- Job: first gear on the motor shaft of a small toy drive; 200,000 a year.
- Datum: the motor's front face. A boss 6.15 mm across stands 1.7 mm out from it.
- Shaft: 2 mm, ending at 4.6 mm, with a flat 0.6 mm from its axis from 1.9 mm outward.
- Mating wheel: nylon, 38 teeth, module 0.5, 20 degrees, profile shift -0.35, lying from 2.1 to 3.9 mm. Its axis is 12 mm away and it must turn 3.8 times slower.
- A housing wall begins at 4.9 mm.
- Motor: 9200 rpm free, 4.7 mN m at its current limit, with frequent reversals.
- It is greased once and never serviced, and it must not slip on the shaft.

A ratio of 3.8 against 38 teeth means 10 teeth, and the 12 mm centres then call for a shift of +0.35. That shift also helps the hub: the root lies 2.05 mm from the axis, which leaves 1.06 mm of wall round the shaft.

At 4.7 mN m the tooth force is 4.7 / 2.5 = 1.9 N, or about 7 MPa at the root over the wheel's 1.8 mm width. Plastic is ample, so I mould it in acetal, which runs well against nylon and needs no cutting. The roots are fully rounded.

The bore is 1.98 mm, a 0.02 mm press on the shaft, and its flat carries the torque, so the grip needn't. The pinion runs from 1.9 to 4.4 mm: 0.2 mm off the boss, past the wheel on both sides, and 0.5 mm short of the housing. It is gated on its end face, on the thick side beside the flat.

The part in CadQuery (millimetres):

```python
"""Motor pinion. z runs outward along the shaft from the robot's middle; the motor's front face lies at z = MOTOR_X = 27.4."""

import math
import cadquery as cq

END_GAP = 0.1  # from the robot's middle to the motor's rear boss
MOTOR_L = 25
REAR_BOSS = (10, 2.3)
MOTOR_X = MOTOR_L + REAR_BOSS[1] + END_GAP
SHAFT_D = 2
SHAFT_FLAT, PINION_GRIP = 0.6, 0.02  # the flat's distance from the axis
STAGES = [(0.5, 10, 38), (0.5, 12, 36), (0.5, 12, 34), (0.8, 9, 23)]  # module, pinion, wheel: 82.5 to 1
PINION_X = [(29.3, 31.8), (26.6, 29.5), (23.2, 26.9), (18.1, 23.5)]
SHIFT, BACKLASH, PRESSURE_ANGLE = 0.35, 0.12, 20


def gear_outline(plane, module, teeth, shift):
    """Involute teeth with full round roots, the first one on the x axis."""
    angle, pitch_r = math.radians(PRESSURE_ANGLE), module * teeth / 2
    base, tip, root = pitch_r * math.cos(angle), pitch_r + module * (0.95 + shift), pitch_r - module * (1.25 - shift)
    involute = lambda a: math.tan(a) - a
    thick = module * (math.pi / 2 + 2 * shift * math.tan(angle)) - BACKLASH / 2
    half = lambda r: thick / (2 * pitch_r) + involute(angle) - involute(math.acos(min(base / r, 1)))
    gap = math.pi / teeth - half(root)
    foot = root * math.cos(gap) / (1 - math.sin(gap))  # where the round of the root meets the flank
    middle = (2 * foot + tip) / 3
    point = lambda r, turn: (r * math.cos(turn), r * math.sin(turn))

    outline = plane.moveTo(*point(foot, -half(foot)))
    for k in range(teeth):
        turn = k * math.tau / teeth
        outline = (
            outline
            .threePointArc(point(middle, turn - half(middle)), point(tip, turn - half(tip)))
            .lineTo(*point(tip, turn + half(tip)))
            .threePointArc(point(middle, turn + half(middle)), point(foot, turn + half(foot)))
            .threePointArc(point(root, turn + math.pi / teeth), point(foot, turn + math.tau / teeth - half(foot)))
        )
    return outline.close()


def make_motor_pinion():
    module, teeth, _ = STAGES[0]
    start, end = PINION_X[0]
    pinion = gear_outline(cq.Workplane("XY", origin=(0, 0, start)), module, teeth, SHIFT).extrude(end - start)

    bore_r = (SHAFT_D - PINION_GRIP) / 2
    flat_y = math.sqrt(bore_r**2 - SHAFT_FLAT**2)
    shaft = (
        cq.Workplane("XY")
        .moveTo(SHAFT_FLAT, flat_y)
        .threePointArc((-bore_r, 0), (SHAFT_FLAT, -flat_y))
        .close()
        .extrude(2 * MOTOR_X)
    )
    return pinion.cut(shaft)


result = make_motor_pinion()
```
